Small free-running wheel wanted for the front of a robotic mower, 40,000 a year.

It turns on a fixed 6 mm steel axle, 40 mm above the ground, in a fork whose legs are 30 mm apart. The fork swivels about an upright line 20 mm ahead of the axle, and its crown closes the gap from 84 mm above the ground. The mower often turns on the spot, so the wheel is swung round sideways under load. It should not cut a track into soft lawn.

Load: about 15 N in normal running, 50 N in a knock. Speed: 0.35 m/s over the ground. Mud, wet grass, no lubrication and no maintenance.

The axle's height sets the radius at 40 mm, which leaves 4 mm under the fork's crown. At 0.35 m/s the wheel turns at only 84 rpm under 15 N, so polypropylene can run directly on the steel axle without a bearing.

The rim is 26 mm wide to spare soft ground. Its tread is crowned, 1.8 mm lower at the edges, so it swivels on a narrow contact instead of scrubbing its full width.

The hub is 29.2 mm long and leaves 0.4 mm to each leg, which keeps the wheel upright in the fork. A 2.6 mm web with six 2 mm ribs on each side joins hub and rim without thick plastic.

The mould parts in the middle plane, and everything tapers from there. The bore is therefore 6.2 mm in the middle and about 6.5 mm at the ends. The wheel can tilt a little on its axle, which is harmless at this speed.

CAD program (build123d, mm):

```python
"""Castor wheel. Its axle lies along z, and the origin is the wheel's centre, 40 above the ground."""

from math import atan2, cos, degrees, radians, sin
from build123d import *

SIDES = (-1, 1)  # the web's two faces, along z
DRAFT = 1.5
RIB = 2.2
CASTOR_R, CASTOR_W = 40, 26
AXLE_D = 6
FORK_GAP = 30


def polar(r, angle):
    return r * cos(radians(angle)), r * sin(radians(angle))


def slab(corners, z0, z1, r=0, draft=DRAFT, grow=0, on=Plane.XY):
    """A drafted block with round corners: full size at z0, narrower toward z1."""
    way = 1 if z1 > z0 else -1
    points = [(x, way * y) for x, y in corners]
    clockwise = sum(a[0] * b[1] - b[0] * a[1] for a, b in zip(points, points[1:] + points[:1])) < 0
    with BuildPart() as block:
        with BuildSketch() as base:
            with BuildLine():
                Polyline(points[::-1] if clockwise else points, close=True)
            make_face()
            if grow:
                offset(amount=grow, kind=Kind.INTERSECTION)
            if r:
                fillet(base.vertices(), max(r + grow, 1))
        extrude(amount=abs(z1 - z0), taper=draft)
    return on.location * Pos(0, 0, z0) * Rot(90 - 90 * way, 0, 0) * block.part


def pad(xs, half, z0, z1, r=0, draft=DRAFT, grow=0, y=0, on=Plane.XY):
    """A rectangular slab."""
    return slab([(xs[0], y - half), (xs[1], y - half), (xs[1], y + half), (xs[0], y + half)], z0, z1, r, draft, grow, on)


def rib(a, b, z0, z1, t=RIB, on=Plane.XY):
    """A rib from a to b, t thick at its root z0."""
    run = Vector(b) - Vector(a)
    return on.location * Pos(*a) * Rot(0, 0, degrees(atan2(run.Y, run.X))) * pad((0, run.length), t / 2, z0, z1, draft=0.6)


half, r, hub = CASTOR_W / 2, CASTOR_R, FORK_GAP / 2 - 0.4
side = [(r - 1.8, half), (r - 3.7, half), (r - 4, 1.3), (6.2, 1.3), (5.9, hub), (AXLE_D / 2 + 0.24, hub)]
with BuildPart() as wheel:
    with BuildSketch(Plane.XZ):
        with BuildLine():
            ThreePointArc((r - 1.8, -half), (r, 0), side[0])
            Polyline(*side, (AXLE_D / 2 + 0.1, 0), *[(x, -z) for x, z in side[::-1]])
        make_face()
    revolve(axis=Axis.Z)
    add([rib(polar(5, a), polar(r - 2.5, a), 0, s * (half - 2.5), 2) for a in range(0, 360, 60) for s in SIDES])

result = wheel.part
```
